We need the end piece that joins a cylinder's piston rod to a clamp arm, 4,000 a year. The datum is the rod's shoulder, 19 mm across. Ahead of it stands an M16 × 1.5 thread, 27.5 mm long, with a 12 mm neck, 5.2 mm wide, centred at 22 mm. The arm's tongue is 16.5 mm wide (-0.1/-0.4) with a 15 mm end radius, and turns on a 12 mm pin 47 mm from the datum. The pin set leaves 40.8 mm between its washers. The rod pushes with 1,963 N, and the offset mounting adds 785 N sideways. The joint must not work loose at whatever angle it comes tight, and it lives among weld spatter.

The shape changes from a round boss to a square-shouldered block with a slot, so milling it from bar would turn much of the steel into chips. I have it investment cast in C45 with the slot already formed, and machine only the slot, pin holes, boss and threaded holes. It is blackened.

The cheeks are 40 mm over their faces, with a 16.6 mm slot between. Each is 11.7 mm thick, so the 2.1 kN resultant bears on the pin holes with about 8 MPa. The slot's floor lies 19 mm from the pin, which leaves the tongue's end 4 mm.

The 29.5 mm boss screws hard against the rod's shoulder, which takes the side load. An M5 cross hole at 22 mm lets a set screw bear in the rod's neck. As the neck runs all round, the screw locks at any angle.

The part in CadQuery (millimetres):

```python
"""Fork."""

import cadquery as cq

TUBE_L = 118
HEAD_GAP = 0.5
HEAD_H = 20
PIN_D, PIN_SPAN = 12, 100  # the fork's pin, and its distance along the bore from the cylinder's mounting pin when retracted
SLOT_W, CHEEKS_W = 16.6, 40  # the slot takes a tongue of 16.5 -0.1/-0.4
PIN_HOLE_CHAMFER = 0.5
SPIGOT_L = 13
BLEND = 1.5
PIVOT_Z = 20.5
HEAD_HALF_T = 11
ROD_HALF_T = 6
BOSS_L = 15
STUB_L = 46
SHANK_L = 147
TIP_D = 16
FORK_SCREW_D = 5
FORK_SCREW_Z = 22
FORK_BOSS_D, FORK_BOSS_L, FORK_DEPTH, FORK_L = 29.5, 16, 30, 62.5
FORK_BOSS_CHAMFER = 0.8
FORK_TIP_CHAMFER, FORK_TIP_R, FORK_EDGE_R, SLOT_FLOOR = 5, 3, 1, 28
TUBE_Z = HEAD_H + HEAD_GAP
ROD_COVER_Z = TUBE_Z + TUBE_L
PISTON_Z = HEAD_H + SPIGOT_L + HEAD_HALF_T
ROD_Z = PISTON_Z + ROD_HALF_T + BOSS_L - STUB_L
SHOULDER = STUB_L + SHANK_L
FORK_Z = ROD_Z + SHOULDER
FORK_PIN_Z = ROD_COVER_Z + PIVOT_Z + PIN_SPAN - FORK_Z

half, boss_r = FORK_DEPTH / 2, FORK_BOSS_D / 2

# blended into the block as far as that reaches
boss = (
    cq.Workplane("XZ")
    .moveTo(0, 0)
    .lineTo(boss_r - FORK_BOSS_CHAMFER, 0)
    .lineTo(boss_r, FORK_BOSS_CHAMFER)
    .lineTo(boss_r, FORK_BOSS_L - BLEND)
    .tangentArcPoint((boss_r + BLEND, FORK_BOSS_L), relative=False)
    .lineTo(boss_r + BLEND + 0.5, FORK_BOSS_L)
    .lineTo(boss_r + BLEND + 0.5, FORK_BOSS_L + 1)
    .lineTo(0, FORK_BOSS_L + 1)
    .close()
    .revolve(360, (0, 0, 0), (0, 1, 0))
    .intersect(cq.Workplane("XY").box(CHEEKS_W, FORK_DEPTH, 2 * FORK_L))
)

side = [
    (-half, FORK_BOSS_L),
    (half, FORK_BOSS_L),
    (half, FORK_L - FORK_TIP_CHAMFER),
    (half - FORK_TIP_CHAMFER, FORK_L),
    (-half + FORK_TIP_CHAMFER, FORK_L),
    (-half, FORK_L - FORK_TIP_CHAMFER),
]
fork = (
    cq.Workplane("YZ")
    .polyline(side)
    .close()
    .extrude(CHEEKS_W / 2, both=True)
    .edges("|X and (not <Z)")
    .fillet(FORK_TIP_R)
    .faces("<X or >X")
    .edges()
    .fillet(FORK_EDGE_R)
    .union(boss)
)

# bore for the rod's tip, and the slot
fork = fork.cut(cq.Workplane("XY").circle(TIP_D / 2).extrude(SLOT_FLOOR + 2))
slot = (
    cq.Workplane("XY", origin=(0, 0, SLOT_FLOOR))
    .box(SLOT_W, 2 * FORK_DEPTH, FORK_L + 1 - SLOT_FLOOR, centered=(True, True, False))
    .edges("|Y and <Z")
    .fillet(FORK_EDGE_R)
)
fork = fork.cut(slot)

# pin hole, chamfered at both cheeks
for x in (1, -1):
    cheek = cq.Plane(origin=(x * CHEEKS_W / 2, 0, FORK_PIN_Z), xDir=(0, 1, 0), normal=(x, 0, 0))
    fork = fork.copyWorkplane(cq.Workplane(cheek)).cskHole(PIN_D, PIN_D + 2 * PIN_HOLE_CHAMFER, 90, CHEEKS_W / 2)

FORK_SCREW_FACE = cq.Workplane("YZ", origin=(CHEEKS_W / 2, 0, FORK_SCREW_Z))
fork = fork.copyWorkplane(FORK_SCREW_FACE).hole(FORK_SCREW_D, CHEEKS_W / 2)

result = fork
```
